- Joins a lamp arm to the side of a hollow brass hub and leads two wires through.
- Datum: the arm's axis, on the crown of the hub's side (17.75 mm radius); outward is positive.
- Hub: a flat seat 9.6 mm across, 0.7 mm deep; an 8.3 mm hole through the 2.55 mm of wall left beneath it.
- Arm: brass tube, 6.35 mm outside, 4.75 mm bore, leaving square to the hub.
- Wires: two of 1.8 mm, in an insulating bush for a 4.8 mm bore, pushed in from inside the hub.
- Load: 10 N sideways on the lamp, 98.5 mm above the arm's axis, so about 1 N·m at this joint.
- Damp, near 60 W lamps. Two a lantern, 800 a year.

A tube brazed straight into 2.55 mm of hub wall would bear the 1 N·m: 985 N·mm / (π × 3.175² × 2.55 mm³) = 12 MPa of shear in the joint, where silver brazing holds about 100 MPa. But 0.05 mm of clearance over so short a hole lets the arm lean 1.1°. The collar gives it a seat 6 mm deep, which cuts that to 0.5°.

It is turned from C360 brass in one set-up. A spigot, 8.2 mm across and 4.3 mm long, goes through the hub's hole. A 9.5 mm flange sits in the flat seat and sets the arm square. The flange stands 2 mm proud with a 1 mm round, enough to look finished.

The tube's seat is bored 6.4 mm. Clearances of 0.05 mm on the tube's diameter and 0.1 mm on the spigot's draw in the brazing metal. Behind the seat a 1 mm floor with a 4.8 mm hole stops the tube and takes the bush.

Round the tube the spigot is a ring of 8.2 by 6.4 mm: 985 N·mm / 34 mm³ = 29 MPa.

The part in CadQuery (millimetres):

```python
"""Arm collar. z = 0 is the floor of the hub's flat seat, 0.7 mm inside the brief's datum; +z points outward along the arm."""

import cadquery as cq

BRAZE_L = 6  # the arm's end bottoms in a seat of this depth
ARM_HOLE = 6.4
WIREWAY = 4.8
COLLAR_D, COLLAR_H, COLLAR_ROUND = 9.5, 2, 1
COLLAR_SPIGOT_D = 8.2
COLLAR_SPIGOT_L = 4.3
SPOT_DEPTH = 0.7

high = SPOT_DEPTH + COLLAR_H
spigot = cq.Workplane("XY").circle(COLLAR_SPIGOT_D / 2).extrude(-COLLAR_SPIGOT_L)

result = (
    cq.Workplane("XY")
    .circle(COLLAR_D / 2)
    .extrude(high)
    .faces(">Z")
    .edges()
    .fillet(COLLAR_ROUND)
    .union(spigot)
    .faces(">Z")
    .workplane(origin=(0, 0, high))
    .cboreHole(WIREWAY, ARM_HOLE, BRAZE_L)
)
```
